- A ten-inch propeller, 5-inch pitch, that lifts a load-carrying quadcopter. It turns anticlockwise seen from above.
- Datum: the flat seat on the motor, 14 mm across. A stud rises 17.5 mm from it: a plain 4.98 mm shank for the first 7 mm, then M5 thread.
- A flange nut, 7.1 mm high and 11.8 mm across, clamps the hub and must engage fully.
- The next propeller's axis is 272 mm away, with a disc of the same size.
- Duty: 14.6 N at 8,700 rpm in steady hover; 35 N, 0.64 N m and 13,500 rpm for up to a minute.
- There is no machine to balance it after making.
- Dry air, -10 to 40 °C. 6,000 a year of this hand.

Balance and root strength lead here. I mould it in PA6-GF30 from a gate on the axis, so that the three blades fill alike. The bore is then drilled and reamed to 5 mm to centre on the shank.

The hub is 9.5 mm high. That covers the plain shank, so the nut lands on thread, and leaves 0.9 mm of stud above the nut. Three small pockets between the blades thin its thick plastic.

The hub's side is straight, 14.4 mm across. The lower mould half forms it under the blades, and the upper half above them. If it widened by 1° toward the seat, the lower half would catch on up to 0.1 mm of undercut; if it narrowed all round, the upper half would catch. A taper that changed at each blade would leave a step in the root's corners. With no draft, the side needs a polish along the draw. The draw is under 8 mm, and at 0.3% shrinkage the hub comes about 0.02 mm clear of the steel all round.

Each blade weighs about 5 g, centred 56 mm out. At 13,500 rpm it pulls with some 560 N on a root of about 35 mm², or 16 MPa before bending. The root is about 4.3 mm thick with a 0.8 mm fillet, and the blade thins to 1 mm at the tip.

Blades keep the full pitch from 72 mm outward. Further in they are flatter, so that no section rises more than 7.6 mm from edge to edge. That gives up a little lift where the blade is slow.

The model, in build123d:

```python
"""Propeller CCW."""

import math
from build123d import *

UP = (Align.CENTER, Align.CENTER, Align.MIN)
DRAFT = 0.5
SHAFT_D = 5  # standard M5 propeller shaft
LEAD_IN = 0.3
PROP_PITCH = 127
BLADES = 3
HUB_D, HUB_H, HUB_BORE = 14.4, 9.5, SHAFT_D  # reamed
HUB_POCKET = (2.2, 7)
BLADE_ROWS = [(4, 11.6, 5, 0), (14, 13.5, 4.2, 0), (26, 18.5, 3.3, 0.5), (40, 23.5, 2.6, 1), (56, 25, 2.2, 1), (72, 24, 1.9, 0.5), (88, 21, 1.7, -0.5), (102, 17.5, 1.5, -1.5),
              (114, 13.5, 1.3, -3), (122, 9.5, 1.1, -4.5), (126.6, 5, 1, -6)]  # radius, chord, thickness, sweep
BLADE_RISE = 7.6  # the most that a blade rises from edge to edge
BLADE_MAX_ANGLE = 27
ROOT_FILLET = 0.8
BLADE_EDGE, BLADE_CAMBER = 0.6, 0.04


def blade_section(row, hand):
    """Points of the upper face, the camber line and the lower face, from the leading edge back."""
    radius, chord, thick, sweep = row
    angle = min(math.atan(PROP_PITCH / (2 * math.pi * radius)), math.asin(min(BLADE_RISE / chord, 1)), math.radians(BLADE_MAX_ANGLE))
    lines = ([], [], [])
    for t in (0, 0.08, 0.2, 0.35, 0.5, 0.7, 0.85, 1):
        y = hand * (sweep + (0.5 - t) * chord * math.cos(angle))
        z = HUB_H / 2 - 0.2 + (0.5 - t) * chord * math.sin(angle) + 4 * BLADE_CAMBER * chord * t * (1 - t)
        half = BLADE_EDGE / 2 + (thick - BLADE_EDGE) / 2 * math.sin(math.pi * t ** 0.66)
        for line, way in zip(lines, (1, 0, -1)):
            line.append((y, z + way * half))
    return lines


def blade(hand):
    with BuildPart() as body:
        for row in BLADE_ROWS:
            upper, _, lower = blade_section(row, hand)
            with BuildSketch(Plane.YZ.offset(row[0])):
                with BuildLine():
                    Spline(*upper)
                    Line(upper[-1], lower[-1])
                    Spline(*lower[::-1])
                    Line(lower[0], upper[0])
                make_face()
        loft()
    return body.part


def hub_pockets():
    """One between each two blades."""
    lean = HUB_H * math.tan(math.radians(DRAFT + 0.05))
    with BuildPart() as pockets:
        with PolarLocations((HUB_D + HUB_BORE) / 4, BLADES, 180 / BLADES):
            Cone(HUB_POCKET[0] / 2, HUB_POCKET[0] / 2 - lean, HUB_POCKET[1], align=UP)
    return pockets.part


def propeller_body(hand):
    """hand: 1 turns anticlockwise seen from above, -1 clockwise."""
    with BuildPart() as body:
        # Straight, as both mould halves form its side; its seam lies between two blades, so that each root edge stays whole for its fillet
        Cylinder(HUB_D / 2, HUB_H, rotation=(0, 0, 180), align=UP)
        with PolarLocations(0, BLADES):
            add(blade(hand))
        fillet([e for e in body.edges(Select.NEW) if e.length > HUB_H], ROOT_FILLET)
    return body.part


hand = 1

with BuildPart() as propeller:
    add(propeller_body(hand))
    add(hub_pockets(), mode=Mode.SUBTRACT)
    with Locations(Plane.XY.rotated((180, 0, 0))):
        CounterSinkHole(HUB_BORE / 2, HUB_BORE / 2 + LEAD_IN, counter_sink_angle=90)  # standard M5 propeller shaft

result = propeller.part
```
